At each end of a robot's leg link, a servo horn lies in a slot milled across a round eye. The slot leaves only a 3 mm floor and weakens the eye. This part shuts the horn in and gives the eye its strength back.

From the eye's centre: the eye is 23 mm across, of cast acrylic, with a flat seat level with the top of the horn. The slot is 13 mm wide at the middle and narrows outward. Two holes tapped M1.6 stand 9 mm each side of the centre, clear of the slot. A screw with a 5.6 mm head holds the horn on its shaft, and students must be able to take it out with this part in place.

The joint can stall at 1.2 N·m. There are twelve in a robot, 300 a year.

To restore the eye, the part must become one with it. So it is cast acrylic too, which solvent cement welds to the seat. The two screws press it down while the cement sets and hold it afterwards.

It is a flat ring, 23 mm across like the eye and 3 mm thick. That equals the floor under the horn, so the eye becomes a box with two equal skins.

The bore is 9.3 mm. The 5.6 mm screw head and its driver pass with 1.85 mm to spare all round. The screw holes are 1.8 mm, free for M1.6, and leave 1.6 mm of material to the rim and 3.4 mm to the bore.

The ring is laser-cut, and its screw holes are drilled in a jig so that they meet the tapped ones. Then it is annealed, because cement would craze a stressed laser edge.

The model, in build123d:

```python
"""Eye ring."""

from build123d import *

HUB_HOLE = 9.3
M1_6_CLEAR = 1.8
FEMUR_EYE = 23
RING_T, RING_SCREW_R = 3, 9  # its screws stand along the leg link, in the solid acrylic beside the slot
BOTTOM = (Align.CENTER, Align.CENTER, Align.MIN)
ARM_SCREW_PLACES = [Pos(s * RING_SCREW_R, 0) for s in (1, -1)]

with BuildPart() as ring:
    Cylinder(FEMUR_EYE / 2, RING_T, align=BOTTOM)
    Hole(HUB_HOLE / 2)
    with Locations(*ARM_SCREW_PLACES):
        Hole(M1_6_CLEAR / 2)

result = ring.part
```
